Between a robot's forearm and its gripper, this piece pitches on one axis and holds the servo that rolls the gripper. From the middle of the pitch axis, x runs along it and z toward the gripper.

- Driven side: a steel ring of radius 17 at x −26.7 to −16.7. Its 10 × 10 tang ends at z 56, tapped M4 at z 42.
- Other side: an idler disc at x 21.3, four M3 on a 14 circle.
- The forearm's servo, between them, reaches 16 from the axis. The wrist turns 202°: from straight, 122° toward −y and 80° toward +y. The forearm's body, 57 wide and 32 deep, begins 24 behind the axis, with a 2 × 45° chamfer round that end.
- Roll servo: 45.2 × 24.8 × 32, shaft along z at y 4, horn face at z 62.3, horn 20 across, body toward +x. Screws at x 31, y −6 and 14, and plugs, are in its back.
- A 26 × 15 tilt board, two holes 19 apart.
- Peak torque 15 N m; 1.5 kg carried 112 beyond the horn.
- 100 a year.

Every millimetre between pitch axis and gripper adds to the arm's load, so tang and roll servo lie side by side. The tang's pocket runs to z 59.5 past the servo's nose, with about 6 mm of nylon between them.

The servo slides in from +x with its horn on. That side is open, with a 20.8 mm wide way for the horn. A 3.4 mm wall behind the case takes the two screws, and a window in it lets the plugs in from the fork.

The piece is sintered in PA12 on a wide face, so that the ears bend along the layers. The tang's pocket is printed 9.6 mm square and then broached to 10.04 mm, because play here shows at the fingertips. Printed at 10.04 mm, it would leave the broach nothing to cut and up to 0.3 mm of the print's scatter in the fit. At 9.6 mm, even a pocket that comes out 0.3 mm too wide leaves 0.14 mm to cut. On the driven side the nylon ends at z 18 and the steel ring completes the ear. Two low bosses on the back wall carry the tilt board, facing the fork.

CAD program (FreeCAD, mm):

```python
"""Wrist. Along z from the wrist's pitch axis. The roll servo slides in from +x, so the gears lie at -x."""

import math
import FreeCAD as App
import Part
from FreeCAD import Vector

CLEAR = {2.2: 2.5, 2.5: 2.9, 2.9: 3.2, 3: 3.4, 4: 4.5, 5: 5.5, 8: 9}  # clearance holes, by screw
PILOT = {2.2: 1.9, 2.9: 2.5}  # for tapping screws
BOND = 0.3  # the play round the ring's neck, which outlasts the print's scatter


def polar(r, angle):
    """A place r from the middle, so many degrees round from the front toward +x."""
    return r * math.sin(math.radians(angle)), -r * math.cos(math.radians(angle))


def grid(xs, ys):
    return [(x, y) for x in xs for y in ys]


def both(v, middle=0):
    return middle - v, middle + v


SERVO_NOSE, SERVO_TAIL, SERVO_W, SERVO_H = 10.2, 35, 24.8, 32
HORN_D, HORN_T, HORN_Z = 20, 3, 19.3
HORN_HOLES = [polar(7, a) for a in (45, 135, 225, 315)]  # four M3 on a circle of 14
SERVO_SCREW_X, SERVO_SCREW_Y = 31, 10
PLUG_WAY_X, PLUG_WAY_HALF = (11.7, 21), 10.8  # a window over the servo's two plugs
POCKET_W = SERVO_W + 0.3
POCKET_H = SERVO_H + 0.2
HORN_HOLE_D, HORN_BORE = 3.2, 6  # fine clearance and counterbore for the horn screws, which take the horn's whole thickness
HORN_GRIP = 6 - HORN_T
CARRIER_T = 2.5
RING_R = 17
RING_Z = SERVO_H / 2 + CARRIER_T + 0.2
RING_T = 10
TANG_W, TANG_ROOT, TANG_END, TANG_SCREW_AT, EAR_CUT = 10, 28, 56, 42, 18
TANG_PRINT, TANG_CHIP_ROOM = 9.6, 3.5  # the tang is milled; its pocket is printed so wide, and then broached to 10.04
STAGE_OFFSET = 2  # the servo lies so far off its link's middle, toward the idler. The sizes below are from the link's middle
IDLER_FACE, GEAR_FACE, RING_MIDDLE = HORN_Z + STAGE_OFFSET, SERVO_H / 2 - STAGE_OFFSET, RING_Z + RING_T / 2 - STAGE_OFFSET
TILT_BOARD_HOLES = grid(both(9.5), (4,))
LINK_W = 57
EAR_R = 11.5
WRIST_BACK, WRIST_RISE, WRIST_HALF_H, WRIST_SERVO_Z = 23.5, 4, 16, 43
WRIST_L = WRIST_SERVO_Z + HORN_Z
WRIST_TILT_AT = (-2, 7.5, WRIST_BACK - 2)


def pad(xs, ys, zs):
    """A block between the limits given along x, y and z."""
    return Part.makeBox(abs(xs[1] - xs[0]), abs(ys[1] - ys[0]), abs(zs[1] - zs[0]), Vector(min(xs), min(ys), min(zs)))


def bosses(d, span, spots=((0, 0),), axis="z"):
    """Round bosses over a span along an axis, at spots given on the two other axes."""
    start, length = min(span), abs(span[1] - span[0])
    if axis == "x":
        return [Part.makeCylinder(d / 2, length, Vector(start, u, v), Vector(1, 0, 0)) for u, v in spots]
    return [Part.makeCylinder(d / 2, length, Vector(u, v, start)) for u, v in spots]


def flank(r, half, at):
    """Where a straight flank from a place so far out along x, and half wide, touches a round end of radius r."""
    angle = math.atan2(half, at) + math.acos(r / math.hypot(half, at))
    return r * math.cos(angle), r * math.sin(angle)


def ring_outline(x, play=0):
    """The ring, and the root of the tang that enters this piece, drawn across the x axis at x."""
    r, half = RING_R + play, TANG_W / 2 + play
    z, y = flank(r, half, TANG_ROOT)
    end = TANG_ROOT + 2
    sides = Part.makePolygon([Vector(x, -y, z), Vector(x, -half, TANG_ROOT), Vector(x, -half, end),
                              Vector(x, half, end), Vector(x, half, TANG_ROOT), Vector(x, y, z)])
    arc = Part.Arc(Vector(x, y, z), Vector(x, 0, -r), Vector(x, -y, z)).toShape()
    return Part.Face(Part.Wire(sides.Edges + [arc]))


def geared_fork(fork, side):
    """What the ears of a fork along z take: on that side the ring's tang, and on the other the idler's screws.
    The ring stands for the end of its ear, and is rounder and wider than the plain one"""
    outer = LINK_W / 2
    fork = fork.cut(pad((side * GEAR_FACE, side * outer), both(RING_R), (-RING_R, EAR_CUT)))
    # the ring's neck has the play of a print
    flare = ring_outline(side * RING_MIDDLE - RING_T / 2 - BOND, BOND).extrude(Vector(RING_T + 2 * BOND, 0, 0))
    flare = flare.makeFillet(6, [e for e in flare.Edges if abs(e.CenterOfMass.z - TANG_ROOT) < 0.01])
    fork = fork.cut(flare)
    fork = fork.cut(pad(both(TANG_PRINT / 2, side * RING_MIDDLE), both(TANG_PRINT / 2), (EAR_CUT, TANG_END + TANG_CHIP_ROOM)))
    fork = fork.cut(bosses(CLEAR[4], (side * RING_MIDDLE, side * outer), [(0, TANG_SCREW_AT)], "x"))
    fork = fork.cut(bosses(HORN_HOLE_D, (-side * IDLER_FACE, -side * outer), HORN_HOLES, "x"))
    return fork.cut(bosses(HORN_BORE, (-side * (IDLER_FACE + HORN_GRIP), -side * outer), HORN_HOLES, "x"))


def tilt_screws(at):
    """Where the screws of a tilt board stand that lies face down at that place."""
    return [(at[0] + x, at[1] - y) for x, y in TILT_BOARD_HOLES]


def ear_line(half_depth, z):
    """Where a straight flank from (half_depth, z) touches a fork's round end."""
    angle = math.atan2(z, half_depth) - math.acos(EAR_R / math.hypot(half_depth, z))
    return EAR_R * math.cos(angle), EAR_R * math.sin(angle)


front, low, high = WRIST_L - 0.3, WRIST_RISE - WRIST_HALF_H, WRIST_RISE + WRIST_HALF_H
(high_y, high_z), (low_y, low_z), back = ear_line(high, WRIST_BACK + 4), ear_line(-low, WRIST_BACK), WRIST_SERVO_Z - POCKET_H / 2

points = [(high_y, high_z), (high, WRIST_BACK + 4), (high, front), (low, front), (low, WRIST_BACK), (-low_y, low_z)]
points = [Vector(-LINK_W / 2, y, z) for y, z in points]
ear = Part.Arc(points[-1], Vector(-LINK_W / 2, 0, -EAR_R), points[0]).toShape()
wrist = Part.Face(Part.Wire(Part.makePolygon(points).Edges + [ear])).extrude(Vector(LINK_W, 0, 0))
wrist = wrist.fuse(pad((0, SERVO_TAIL), (low, high), (WRIST_BACK + 4, front)))
wrist = wrist.fuse(pad((0, SERVO_TAIL), both(POCKET_W / 2 + 2, WRIST_RISE), (WRIST_BACK, front))).removeSplitter()
wrist = wrist.cut(pad((-HORN_Z, IDLER_FACE), (low, high), (-EAR_R, WRIST_BACK)))
wrist = wrist.cut(pad((-SERVO_NOSE - 0.1, SERVO_TAIL), both(POCKET_W / 2, WRIST_RISE), both(POCKET_H / 2, WRIST_SERVO_Z)))

# the horn's way
horn_way = (WRIST_SERVO_Z, WRIST_SERVO_Z + HORN_Z)
wrist = wrist.cut(bosses(HORN_D + 0.8, horn_way, [(0, WRIST_RISE)]))
wrist = wrist.cut(pad((0, SERVO_TAIL), both((HORN_D + 0.8) / 2, WRIST_RISE), horn_way))

wrist = wrist.cut(pad(PLUG_WAY_X, both(PLUG_WAY_HALF, WRIST_RISE), (WRIST_BACK, back)))  # the plug goes in from the fork
wrist = wrist.cut(pad((PLUG_WAY_X[1], SERVO_TAIL), both(3.5, WRIST_RISE), (WRIST_BACK, back)))  # the harness's way
wrist = wrist.cut(bosses(CLEAR[2.2], (WRIST_BACK, back), grid((SERVO_SCREW_X,), both(SERVO_SCREW_Y, WRIST_RISE))))
wrist = wrist.fuse(bosses(5.6, (WRIST_TILT_AT[2], WRIST_BACK), tilt_screws(WRIST_TILT_AT))).removeSplitter()  # for the tilt board
wrist = wrist.cut(bosses(PILOT[2.2], (WRIST_TILT_AT[2], back), tilt_screws(WRIST_TILT_AT)))
wrist = geared_fork(wrist, -1)

result = wrist.removeSplitter()
Part.show(result)
```
